A flat metal battery case, 130 x 36 x 170 mm with 2 mm corner radii, needs electrical insulation on its four sides, since sixteen such cases are clamped broad face to broad face in a room at 0 to 45 °C. The insulation must also hold down the edge of a 0.1 mm patch that covers the whole base, and must reach over the top edge, where a label the size of the top will cover it. Measured from the centre of the top, it must leave free two metal rings 26.5 mm across at x = ±35 mm and the 3.5 mm label windows for two polarity marks at x = ±60, y = 13 mm; one million cells are made a year.

Clamped faces want an even skin, so I use a seamless sleeve: a wrapped sheet would leave a lap, which would press into the next cell unless it were kept to a narrow side. It is cut from adhesive-lined PET shrink sleeving, slid over the case and shrunk with hot air.

The film is 0.1 mm thick, which adds 16 × 0.2 = 3.2 mm to a row of sixteen.

Its ends are left long, so that they turn in as they shrink. On the base nothing is in the way, and the film laps the patch by 7 mm. On top it turns in only 2 mm, leaving an opening of 126 x 32 mm. That clears the terminal rings by 2.75 mm and the mark windows by 1.25 mm; a 7 mm turn would cover the marks and part of the rings. A shrunk edge wanders by about 1 mm, so even a 3 mm turn, which clears the mark windows by 0.25 mm, could creep some 0.75 mm into them. At its shortest, the 2 mm turn still reaches 1 mm over the top edge.

The model, in build123d:

```python
"""Outer film. A seamless adhesive-lined sleeve, shrunk on so that its ends turn in over the base patch and the lid.

Z = 0 is the film's underside, below the centre of the case; the case's top is at Z = TOP."""

from build123d import *

WIDTH, THICK, HEIGHT, CORNER = 130, 36, 170, 2  # no standard governs this format
FILM, TURN_TOP, TURN_BASE = 0.1, 2, 7  # the ends turn in by these margins, over the case's top and over the base patch
CAN_Z = 2 * FILM
TOP = CAN_Z + HEIGHT

with BuildPart() as film:
    with BuildSketch():
        RectangleRounded(WIDTH + 2 * FILM, THICK + 2 * FILM, CORNER + FILM)
    extrude(amount=TOP + FILM)
    fillet(film.edges().filter_by(Plane.XY), FILM)
    with BuildSketch(Plane.XY.offset(FILM)):
        RectangleRounded(WIDTH, THICK, CORNER)
    extrude(amount=TOP - FILM, mode=Mode.SUBTRACT)
    for z, turn in (0, TURN_BASE), (TOP, TURN_TOP):
        with BuildSketch(Plane.XY.offset(z)):
            RectangleRounded(WIDTH - 2 * turn, THICK - 2 * turn, CORNER)
        extrude(amount=FILM, mode=Mode.SUBTRACT)

result = film.part
```
